Please design the fixed end of a ball screw drive. It holds the servo motor and the screw's bearings in line, 32 mm above an aluminium plate at least 10 thick.

Measure x from the motor's mounting face along the screw. The motor is 60 square, with a 50 mm pilot 3 high and four M5 screws on a 70 circle. A coupling 30 in diameter fills x = 15 to 55, and its clamp screws must be reached. A lock nut and spacer follow. Two angular contact bearings, 12 x 28 x 8, sit from x = 74 to 90. A screwed cap clamps their outer rings from the far side. Everything, cap and its screws included, must end by x = 105 and stay within 32 either side of the axis. On one of the drives the carriage, its underside 53 above the plate, runs back over the bearings to x = 82, and a few millimetres further against its buffer; the bearings' housing and the cap must pass under it.

Peak thrust is 1,400 N along the screw, both ways. The bracket must return to its place after removal. Each machine has two such drives: 120 a year, indoors.

Motor and bearings must share one axis, so both seats are cut in one solid piece of 6061 rather than in two parts to be aligned.

The block is milled to a 14 mm base, 92 x 62, with a 14 mm motor flange and a bearing boss 38 wide and 51 high, which leaves 2 mm under the carriage. Between flange and boss 50 mm stay open, so a key reaches the coupling. The coupling clears the base by 3 mm.

It is then bored from each end: a 50 mm pilot seat, 4 deep, and a 28 mm bearing seat, 18 deep. A 22 mm hole leaves a shoulder 10 thick behind the bearings. Four M4 threads on a 28 square take the cap.

1,400 N at 32 mm height tips the foot with 45 N m. Six M5 screws hold it, four of them beside the boss where the thrust enters. Two reamed 5.03 holes slip over dowels in the plate, so the bracket goes back where it was.

The part in build123d (millimetres):

```python
"""Motor bracket."""

import math
from build123d import *

AXIS_H, BRACKET_W, BRACKET_BASE, BRACKET_FLANGE = 32, 62, 14, 14
BOSS_X, BOSS_W, BOSS_H = (64, 92), 38, 51
BRACKET_HOLES = [(x, y) for x in (40, 71, 85) for y in (-25, 25)]
BRACKET_DOWELS = [(55, -25), (55, 25)]
MOTOR_SIZE = 60
MOTOR_PCD = 70
MOTOR_PILOT = 50
MOTOR_PITCH = MOTOR_PCD / math.sqrt(2)
COUPLING_D = 30
BEARING = (12, 28, 8)
BEARING_X = 74
CAP_PITCH = 28
CAP_BORE = 22
PITCH = {3: 0.5, 4: 0.7, 5: 0.8, 6: 1, 8: 1.25, 10: 1.5}
FREE = {3: 3.4, 4: 4.5, 5: 5.5, 6: 6.6, 8: 9}
DOWEL_SLIP = 5.03
LEAD_IN = 0.5
UP = (0, 0, 1)
DOWN = (0, 0, -1)
LEFT = (-1, 0, 0)
RIGHT = (1, 0, 0)
HANGING = (Align.CENTER, Align.CENTER, Align.MAX)


def grid(dx, dy, x=0, y=0):
    return [(x + i * dx / 2, y + k * dy / 2) for i in (-1, 1) for k in (-1, 1)]


def on_x(points, x):
    return [(x, y, z) for y, z in points]


def on_z(points, z):
    return [(x, y, z) for x, y in points]


def seats(points, way, within=Location()):
    """Places whose z axis points out of a face, as a screw's head does."""
    return [within * Plane(point, z_dir=way).location for point in points]


def slab(x, y, z, mode=Mode.ADD):
    """A block between two values of x, of y and of z."""
    with Locations((sum(x) / 2, sum(y) / 2, sum(z) / 2)):
        Box(abs(x[1] - x[0]), abs(y[1] - y[0]), abs(z[1] - z[0]), mode=mode)


def both(size):
    return (-size / 2, size / 2)


def holes(points, way, d, depth):
    """Holes into the face that looks that way."""
    with Locations(*seats(points, way)):
        Cylinder(d / 2, depth, align=HANGING, mode=Mode.SUBTRACT)


def tapped(points, way, size, depth):
    """Blind threads, drilled three pitches deeper."""
    holes(points, way, size, depth)
    holes(points, way, size - PITCH[size], depth + 3 * PITCH[size])


def bored(points, way, d, depth):
    """Close holes with a lead-in."""
    holes(points, way, d, depth)
    with Locations(*seats(points, way)):
        Cone(d / 2, d / 2 + LEAD_IN, LEAD_IN, align=HANGING, mode=Mode.SUBTRACT)


MOTOR_HOLES, CAP_HOLES = grid(MOTOR_PITCH, MOTOR_PITCH, 0, AXIS_H), grid(CAP_PITCH, CAP_PITCH, 0, AXIS_H)

with BuildPart() as part:
    slab((0, BOSS_X[1]), both(BRACKET_W), (0, BRACKET_BASE))
    slab((0, BRACKET_FLANGE), both(BRACKET_W), (0, AXIS_H + MOTOR_SIZE / 2))
    slab(BOSS_X, both(BOSS_W), (0, BOSS_H))
    holes(on_z(BRACKET_HOLES, BRACKET_BASE), UP, FREE[5], BRACKET_BASE)
    bored(on_z(BRACKET_DOWELS, 0), DOWN, DOWEL_SLIP, BRACKET_BASE)
    bored([(0, 0, AXIS_H)], LEFT, MOTOR_PILOT, 4)
    holes([(0, 0, AXIS_H)], LEFT, COUPLING_D + 4, BRACKET_FLANGE)
    tapped(on_x(MOTOR_HOLES, 0), LEFT, 5, BRACKET_FLANGE)
    bored([(BOSS_X[1], 0, AXIS_H)], RIGHT, BEARING[1], BOSS_X[1] - BEARING_X)
    holes([(BOSS_X[1], 0, AXIS_H)], RIGHT, CAP_BORE, BOSS_X[1] - BOSS_X[0])
    tapped(on_x(CAP_HOLES, BOSS_X[1]), RIGHT, 4, 8)

result = part.part
```
